- Holds a small ball bearing in the bore of a pedal body, so that the body can't slide along its spindle.
- Datum: the bearing's outer end face.
- Bearing: the outer ring covers 8 to 13 mm in diameter and turns with the body. The inner ring, up to 7.6 mm, stands still.
- A locknut on the spindle, 9.2 mm across corners, stands 6.2 mm out from the datum and also stands still.
- The aluminium body's bore can be opened to 14 mm here. A soft cap begins 4.7 mm from the datum.
- Load: side thrust from the rider's foot, both ways, with no looseness allowed.
- A workshop must remove it with the locknut still in place.
- Greased and closed off from water.
- 60,000 a year.

The ring must press on one bearing ring, miss everything that stands still, and come out again. A threaded ring does all three and closes any gap without shims, so this is an M14 x 1 ring, 4.5 mm long, which ends just short of the cap.

A 10 mm bore passes the locknut with about 0.4 mm a side. The nose is 12.6 mm across and 0.4 mm long. It touches the bearing only between 10 and 12.6 mm, which is all outer ring. Behind the nose a chamfer leads into the thread, of which about 3.4 mm is full.

One slot across the outer face, 2.5 mm wide and 1.2 mm deep, takes a peg socket that slips over the nut.

Aluminium 6061-T6 is strong enough for a clamp this size and light. The ring is drilled, threaded and parted off from bar, then slotted.

The model, in OpenSCAD:

```openscad
// Lock ring. It screws into the body and clamps the ball bearing's outer ring.

$fn = 96;
eps = 0.01;

RING_D = 14;
RING_L = 4.5;
RING_BORE = 10;
RING_NOSE = 12.6;
RING_NOSE_L = 0.4;
SLOT_W = 2.5;  // for a peg socket, which passes over the nut
SLOT_DEPTH = 1.2;

module collar() {
    rotate([0, 90, 0])
        rotate_extrude()
            polygon([
                [RING_BORE / 2, 0],
                [RING_NOSE / 2, 0],
                [RING_NOSE / 2, RING_NOSE_L],
                [RING_D / 2, RING_NOSE_L + (RING_D - RING_NOSE) / 2],
                [RING_D / 2, RING_L],
                [RING_BORE / 2, RING_L],
            ]);
}

module slot() {
    translate([RING_L - SLOT_DEPTH, -(RING_D + 1) / 2, -SLOT_W / 2])
        cube([SLOT_DEPTH + eps, RING_D + 1, SLOT_W]);
}

difference() {
    collar();
    slot();
}
```
